Seal the lid of a floor scrubber's dirty-water tank, which works under suction.
- The part goes under a flat steel plate in the hinged lid, 422 × 313 mm with 60 mm corners.
- It closes on the tank's flat plastic rim. The gap between plate and rim is 5 mm with the lid shut.
- The tank's mouth is 370 × 260 mm, centred sideways. Its front edge lies 26 mm behind the plate's front edge.
- A debris basket hangs in the mouth by a tab that lies on the rim and reaches 14 mm out from one side.
- Behind the mouth the rim is flat for 24 mm, then rounds off with an 11 mm radius.
- Suction: up to 0.15 bar. The lid is opened daily.
- Dirty water, detergent, uneven moulded rim.
- One per machine, 400 machines a year.

A moulded rim is never quite flat, so the seal must be soft and thick. Foam 7 mm thick, squeezed to 5, takes up the unevenness.

The outline follows the steel plate, to which the ring is glued, so it lifts away with the lid. The band is 12 mm wide. Its inner edge lies 14 mm outside the mouth at the sides, where the basket's tab ends. At the rear the outer 3 mm lie on the start of the rim's rounding, where it has dropped by 0.4 mm; the other 9 mm lie on the flat.

Suction pulls the lid down and tightens the seal. At 0.15 bar the plate draws about 1.7 kN, or 0.11 MPa on the band. The grade of foam has to be tried at that pressure, so that it recovers each day.

It is cut from sheet on a steel-rule die, as one closed ring without a joint.

The part in build123d (millimetres):

```python
"""Gasket, drawn unsqueezed in its place in the machine: x = 0 is the middle, y = 0 the rear axle with the front toward -Y, z = 0 the floor.
The plate's front edge is at y = -18 and its underside at LID_Z - SHEET. The rim is at RIM_Z, and the free foam reaches 2 below it."""

from math import atan2, hypot, tan
from build123d import *

SHEET = 3.04
RIM_Z = 1016
LID_Z = 1024
WAY = {"X": Vector(1, 0, 0), "Y": Vector(0, 1, 0), "Z": Vector(0, 0, 1)}


def outline(corners, inset=0):
    """A face from corners (u, v) or (u, v, radius), drawn in by inset. A radius of None is as large as its two sides allow; a negative one is a chamfer."""
    spots = [Vector(c[0], c[1]) for c in corners]
    sense = 1 if sum(a.cross(b).Z for a, b in zip(spots, spots[1:] + spots[:1])) > 0 else -1
    runs = []
    for k, (corner, at) in enumerate(zip(corners, spots)):
        before, after = at - spots[k - 1], spots[(k + 1) % len(spots)] - at
        a, b = before.normalized(), after.normalized()
        turn = atan2(a.cross(b).Z, a.dot(b))
        half = tan(abs(turn) / 2)
        radius = corner[2] if len(corner) > 2 else 0
        if radius is None:
            radius = min(before.length, after.length) / 2 / half
        at += Vector(-a.Y - b.Y, a.X + b.X) * (sense * inset / (1 + a.dot(b)))
        if radius < 0:
            runs += [(end, None, end) for end in (at + a * radius, at - b * radius)]
            continue
        radius = max(radius - inset * (1 if turn * sense > 0 else -1), 0) if radius else 0
        crown = at + (b - a).normalized() * radius * (hypot(1, half) - 1) if radius else None
        runs.append((at - a * radius * half, crown, at + b * radius * half))
    edges = []
    for (start, crown, end), (following, _, _) in zip(runs, runs[1:] + runs[:1]):
        if crown is not None:
            edges.append(Edge.make_three_point_arc(start, crown, end))
        if (following - end).length > 1e-6:
            edges.append(Edge.make_line(end, following))
    return Face(Wire(edges))


def oblong(u0, u1, v0, v1, radius=0):
    return [(u0, v0, radius), (u1, v0, radius), (u1, v1, radius), (u0, v1, radius)]


def across(axis, at):
    """The sketch plane across an axis. Across X it shows (y, z), across Y (x, z), across Z (x, y)."""
    return {"X": Plane.YZ.offset(at), "Y": Plane.XZ.offset(-at), "Z": Plane.XY.offset(at)}[axis]


def prism(corners, axis, start, end, inset=0):
    """An outline drawn out along an axis."""
    return Solid.extrude(across(axis, start) * outline(corners, inset), WAY[axis] * (end - start))


GASKET = (-211, 211, -18, 295, 60)
GASKET_T = 7

with BuildPart() as gasket:
    add(prism(oblong(*GASKET), "Z", LID_Z - SHEET - GASKET_T, LID_Z - SHEET))
    add(prism(oblong(*GASKET), "Z", RIM_Z - 10, LID_Z, 12), mode=Mode.SUBTRACT)

result = gasket.part
```
